Five hundred of these guards a year surround an anticlockwise 76.2 mm propeller on a small quadcopter and hold its motor on a 3 mm thick arm. From the rotor axis, with z = 0 on the arm and the arm entering from -x, a 2.5 mm dowel stands 1.4 mm proud at x = -7.5; M2 x 8 screws rise at (±4.24, ±4.24) into the 17.7 mm motor, whose coils start 3.6 mm, bell 3.4 mm and propeller seat 14.6 mm above its mounting face, with blade tips about 1.9 to 5.9 mm above that seat and 4.4 mm wide leads leaving towards the arm. Neighbouring guards meet it 46 mm out at 135 and 225 degrees, electronics stand 41 mm out at 180 degrees up to z = 18.3, a 1.8 mm cable tie passes down at (-27.1, 34.9), and the outer rim must take a 30 N bump without a blade touching.

The bump and the blade gap set this shape. It is printed in PETG, seat down and solid, because the motor's screws clamp the seat.

The throat is 79 mm across and flares to 92.6 mm at a height of 26 mm, leaving 1.9 mm at the blade tips. The outside flares at 45 degrees, so it prints without supports. The 1.2 mm wall thickens towards the lip over 270 degrees; at the ends of that arc, 16 mm lugs give the neighbours flat faces to glue.

The 2.4 mm seat floor gives the screws 2.6 mm of thread and stops them 1 mm below the coils. An 18.1 mm pilot centres the motor, and the rim ends 0.4 mm below the turning bell. A notch passes the leads.

Three vanes join seat and wall, with the arm between two of them. They lean 31 degrees, tops against the way the rotor turns: the air leaves the rotor turning with it, and so runs more nearly along them. If they leaned as far with the rotation, it would strike them at more than 31 degrees, which costs thrust. A 2.4 mm hole takes the tie.

The part in build123d (millimetres):

```python
"""Duct A."""

from functools import cache
from math import atan2, cos, degrees, hypot, radians, sin, tan
from build123d import *

UP = (Align.CENTER, Align.CENTER, Align.MIN)
SPACING = 92
ARMS = {"front right": -45, "front left": 45, "rear left": 135, "rear right": 225}
DUCT_H = 26
THROAT_R = 39.5
DUCT_WALL = 1.2
DUCT_R = THROAT_R + DUCT_WALL
LIP_R = 46.3
LIP_EDGE = 0.6
FLARE_H = 12  # leaves 1.9 between the blades' tips and the wall
FLARE_R = 9  # the outside leaves the wall on this radius
OVERHANG = 45  # prints without supports
HOOP_Z, HOOP_R, HOOP_ARC = 8.5, 45, 270  # on the exposed side the wall thickens towards the lip, which keeps it off the blades in a bump
LUG_L, LUG_Z = 16, 18  # under the lips, neighbours are glued together on these faces
STAY_X, STAY_Y, STAY_HOLE = -51.5, 2.2, 2.4  # the antenna's tie goes down through both rear lips; the front ducts are the same prints, holes and all
VANES = 3
VANE_T, VANE_ROOT_T = 2.6, 4.2
VANE_FOOT = 2.6  # where the vane's middle meets the bed, across its radius
VANE_LEAN, VANE_H = -31, 9.6  # the tops lean against the rotor's turn, as the air comes down turning with it
VANE_ROOT_LEAN = -44
VANE_FULL = 21  # radius from which the vane has its whole height
VANE_BLEND = 5
DIMPLE_R, DIMPLE_D = 37.4, 2
RIBS = ((0, 3.6, 1.5), (60, 2.4, 1), (-60, 2.4, 1))  # angle, width, height of its point above the wall
RIB_H = 16
FOOT_TAPER, FOOT_H = 0.3, 3  # the wall thins towards its trailing edge
SEAT_D, SEAT_BORE, SEAT_H, SEAT_FLOOR = 24, 19.2, 5.4, 2.4  # the M2 screws engage 2.6 and end 1 short of the coils
SEAT_SLOT, SEAT_NOTCH = 2.4, 6
PILOT_D, PILOT_NOTCH, PILOT_H = 18.1, 4.8, 4  # low in the seat these centre the motor and set its leads
DOWEL_D = 2.5
DOWEL_X = -7.5
DOWEL_PROUD = 1.4
DOWEL_PLAY = 0.2
SHAFT_ROOM = 6  # the shaft's end turns in it
MOTOR_PCD = 12


def polar(r, angle):
    return r * cos(radians(angle)), r * sin(radians(angle))


def vane_section(x, lean, height, thickness, below):
    """A leaning round-edged blade, from under the bed to its height."""
    top = height - thickness / 2
    ends = [(VANE_FOOT + z * tan(radians(lean)), z) for z in (-below, top)]
    with BuildSketch(Plane.YZ.offset(x)) as section:
        with Locations(tuple((a + b) / 2 for a, b in zip(*ends))):
            SlotCenterToCenter((top + below) / cos(radians(lean)), thickness, rotation=90 - lean)
    return section.sketch


def under_lug(r):
    """Height of a glue lug's slanting underside."""
    return LUG_Z - (SPACING / 2 - r) / tan(radians(OVERHANG))


@cache
def make_duct_a():
    """Duct for an anticlockwise rotor; the arm comes in from -x."""
    below = 3
    flare_z = DUCT_H - FLARE_H
    lip = Vector(LIP_R - LIP_EDGE, DUCT_H - LIP_EDGE)
    under_lip = lip + Vector(polar(LIP_EDGE, -OVERHANG))
    knee_r = DUCT_R + FLARE_R * (1 - cos(radians(OVERHANG)))
    knee_z = under_lip.Y - (under_lip.X - knee_r) / tan(radians(OVERHANG))
    wall_z = knee_z - FLARE_R * sin(radians(OVERHANG))
    foot = -below - 2 * VANE_BLEND
    with BuildPart() as duct:
        with BuildSketch(Plane.XZ):
            with BuildLine():
                Polyline((THROAT_R, flare_z), (THROAT_R, foot), (DUCT_R - FOOT_TAPER, foot), (DUCT_R - FOOT_TAPER, 0), (DUCT_R, FOOT_H), (DUCT_R, wall_z))
                RadiusArc((DUCT_R, wall_z), (knee_r, knee_z), FLARE_R)
                Line((knee_r, knee_z), under_lip)
                RadiusArc(under_lip, (lip.X, DUCT_H), -LIP_EDGE)
                EllipticalCenterArc((lip.X, flare_z), lip.X - THROAT_R, FLARE_H, start_angle=90, arc_size=90)
            make_face()
        revolve(axis=Axis.Z)
        # Vanes, twisted flatter, lower and thicker towards the seat, blended into the throat
        with BuildPart(mode=Mode.PRIVATE) as vane:
            full = vane_section(VANE_FULL, VANE_LEAN, VANE_H, VANE_T, below)
            loft([vane_section((SEAT_D + PILOT_D) / 4, VANE_ROOT_LEAN, SEAT_H - 0.2, VANE_ROOT_T, below), full], ruled=True)
            extrude(full, amount=THROAT_R + DUCT_WALL / 3 - VANE_FULL)
        with PolarLocations(0, VANES):
            add(vane.part)
        on_throat = [e for e in duct.edges() if all(abs(hypot(p.X, p.Y) - THROAT_R) < 0.01 and foot + 1 < p.Z < flare_z - 1 for p in (e @ 0, e @ 0.5, e @ 1))]
        fillet(on_throat, VANE_BLEND)
        split(bisect_by=Plane.XY)
        # A dimple where each vane's back runs into the wall
        with PolarLocations(0, VANES), Locations((DIMPLE_R, VANE_FOOT + (VANE_H - VANE_T / 2) * tan(radians(VANE_LEAN)), VANE_H)):
            Sphere(DIMPLE_D / 2, mode=Mode.SUBTRACT)
            Cylinder(DIMPLE_D / 2, VANE_BLEND, align=UP, mode=Mode.SUBTRACT)
        # Shoulder round the exposed side, and the two glue lugs at its ends
        in_wall, in_lip = (DUCT_R - 0.2, wall_z + 4), (lip.X, lip.Y - 0.2)
        with BuildSketch(Plane.XZ.rotated((0, 0, -HOOP_ARC / 2))):
            with BuildLine():
                shoulder = RadiusArc((DUCT_R - 0.1, HOOP_Z), under_lip + (-0.05, 0.1), HOOP_R)
                Polyline(shoulder @ 1, in_lip, in_wall, shoulder @ 0)
            make_face()
        revolve(axis=Axis.Z, revolution_arc=HOOP_ARC)
        lug_arc, lug_r = 2 * degrees(atan2(LUG_L, SPACING)), SPACING / 2 + 1
        for side in (1, -1):
            with BuildSketch(Plane.XZ.rotated((0, 0, (side * HOOP_ARC - lug_arc) / 2))):
                Polygon((in_wall[0], under_lug(in_wall[0])), (lug_r, under_lug(lug_r)), (lug_r, in_lip[1]), in_lip, in_wall, align=None)
            revolve(axis=Axis.Z, revolution_arc=lug_arc)
        with Locations(Rot(0, 0, -ARMS["rear left"]) * Pos(STAY_X + SPACING / 2, STAY_Y - SPACING / 2, HOOP_Z)):
            Cylinder(STAY_HOLE / 2, DUCT_H, align=UP, mode=Mode.SUBTRACT)
        # Bumper ribs: one behind the outer vane, a slighter one to each side
        with BuildSketch() as ribs:
            root = DUCT_R - FOOT_TAPER - 0.2
            for angle, width, out in RIBS:
                Polygon((root, -width / 2), (DUCT_R + out, 0), (root, width / 2), align=None, rotation=angle)
            fillet(ribs.vertices().filter_by(lambda v: hypot(v.X, v.Y) > DUCT_R), 0.7)
        extrude(amount=RIB_H)
        # Motor seat with its lead notch and cross of screw slots
        with BuildSketch(Plane.XZ) as seat:
            Polygon((0, 0), (SEAT_D / 2, 0), (SEAT_D / 2, SEAT_H), (0, SEAT_H), align=None)
            fillet(seat.vertices().group_by(Axis.X)[-1].sort_by(Axis.Y)[-1], 1.4)
            chamfer(seat.vertices().group_by(Axis.Y)[0].sort_by(Axis.X)[-1], 0.5)
        revolve(axis=Axis.Z)
        with BuildSketch(Plane.XZ):
            Polygon((0, SEAT_FLOOR), (PILOT_D / 2, SEAT_FLOOR), (PILOT_D / 2, PILOT_H), (SEAT_BORE / 2, SEAT_H - 0.4), (SEAT_BORE / 2 + 0.8, SEAT_H + 0.4), (0, SEAT_H + 0.4), align=None)
        revolve(axis=Axis.Z, mode=Mode.SUBTRACT)
        with BuildSketch(Plane.YZ):
            side = [(PILOT_NOTCH / 2, SEAT_FLOOR), (PILOT_NOTCH / 2, PILOT_H), (SEAT_NOTCH / 2, SEAT_H + 0.1)]
            Polygon(*side, *[(-y, z) for y, z in side[::-1]], align=None)
        extrude(amount=-SEAT_D, mode=Mode.SUBTRACT)
        with BuildSketch():
            Circle(SHAFT_ROOM / 2)
            for angle in (45, -45):
                SlotCenterToCenter(MOTOR_PCD + 0.4, SEAT_SLOT, rotation=angle)
        extrude(amount=SEAT_FLOOR, mode=Mode.SUBTRACT)
        with Locations(Pos(DOWEL_X, 0) * Rot(180, 0, 0)):
            CounterSinkHole((DOWEL_D + DOWEL_PLAY) / 2, DOWEL_D / 2 + 0.4, DOWEL_PROUD + 0.2, counter_sink_angle=80)
        # Flats on which the neighbours' lugs meet
        with PolarLocations(SPACING / 2 + 1, 2, HOOP_ARC / 2, 180):
            Box(2, 2 * LUG_L, DUCT_H + 1, align=UP, mode=Mode.SUBTRACT)
    return duct.part


result = make_duct_a()
```
